The service door of our candy machine closes on a stick-on foam seal, 7 mm wide, and the seal needs a face to sit on above the deck.

Datum is the door opening's top corner on the lock side, x toward the hinge, z up. The opening's lining has its visible faces at x = 0 and z = 0 and is 1.5 mm thick, outward. Lower down it curves round the payment column with a radius of 119 about (0, -655) and then runs upright at x = 119. The deck's top is at z = -663, the ceiling's underside at 1.5, the right wall's inner face at x = 661.5.

The seal covers x = 17.5 to 24.5, z = -16.5 to -23.5, x = 614.5 to 621.5 at the hinge side, and radii 136.5 to 143.5 round the column. The door's window starts at x = 58 and z = -56 and ends at x = 602; nothing should show in it. The only load is the foam's push. We build 200 a year.

A seal needs one flat, unbroken face, so this is a single flat frame of 1.5 mm steel DC01, cut by laser, with no bends. Welding it up from strips would leave seams under the foam.

The outer edge covers the lining's 1.5 mm thickness, which gives a weld line down the lock side, round the column and along the top, and runs out to the ceiling and the right wall. The inner edge lies at x = 26, z = -26 and x = 612, and at a radius of 145 round the column. That leaves 1.5 to 2.5 mm of steel beyond the seal, enough for sticking it on by hand, and keeps the frame behind the door's border, out of the window. At the hinge side the frame is 49.5 mm wide, because the seal lies far from the wall there. That side has no lining, so this leg must be stitch-welded to the right wall: hanging free from the top, 637 mm long, it would bend back 29 mm under only 1 N at its foot. The foot's weld to the deck isn't enough: held fast at both ends, the leg would still bow back 2.3 mm under 10 N of foam spread along it. The frame ends level with the deck's top and is powder-coated with the cabinet.

The deck's front edge is rounded with a radius of 3.5 mm. Where the seal runs on down the deck's folded front, that alone would leave a groove under the foam at both feet, 3.5 mm high at the face and still 0.6 mm at the frame's back, and a longer frame would strike the deck's bend. So each foot is welded to the deck over 15 mm from the frame's inner edge, which spans the seal. The weld fills the groove and is ground flush before coating.

The model, in CadQuery:

```python
"""Jamb. Carries the door's seal above the deck.

Drawn about the cabinet's origin, y to the rear: the brief's datum lies at x = -263, z = 1213, and the seal's face at y = -255.
"""

import math
import cadquery as cq

T = 1.5
HALF = 400
BODY = -255
DECK = 550  # its front edge is rounded: under the seal, weld fills the groove and is ground flush
LINTEL = 1213
INNER = HALF - T
CEILING = LINTEL + T
JAMB = 26
NOTCH_X, NOTCH_Z, NOTCH_R = -263, 558, 119  # centre and radius of the curve round the payment column
JAMB_X = 349


def at_y(y):
    """Workplane with x across and z up; it extrudes toward the front."""
    return cq.Workplane("XZ", origin=(0, y, 0))


def notch(r, angle):
    """The point at an angle (radians) on the curve round the payment column."""
    return (NOTCH_X + r * math.cos(angle), NOTCH_Z + r * math.sin(angle))


inside, outside = NOTCH_R - T, NOTCH_R + JAMB
start = math.acos(JAMB / outside)

jamb = (
    at_y(BODY + T)
    .moveTo(NOTCH_X + inside, DECK)
    .lineTo(NOTCH_X + outside, DECK)
    .lineTo(NOTCH_X + outside, NOTCH_Z)
    .threePointArc(notch(outside, start / 2), notch(outside, start))
    .lineTo(NOTCH_X + JAMB, LINTEL - JAMB)
    .lineTo(JAMB_X, LINTEL - JAMB)
    .lineTo(JAMB_X, DECK)
    .lineTo(INNER, DECK)
    .lineTo(INNER, CEILING)
    .lineTo(NOTCH_X - T, CEILING)
    .lineTo(NOTCH_X - T, NOTCH_Z + inside)
    .lineTo(NOTCH_X, NOTCH_Z + inside)
    .threePointArc(notch(inside, math.pi / 4), (NOTCH_X + inside, NOTCH_Z))
    .close()
    .extrude(T)
)

# upper corners of the opening
jamb = (
    jamb.edges("|Y")
    .edges(cq.selectors.BoxSelector((NOTCH_X, BODY - 1, LINTEL - JAMB - 1), (JAMB_X + 1, BODY + T + 1, LINTEL - JAMB + 1)))
    .fillet(10)
)

result = jamb
```
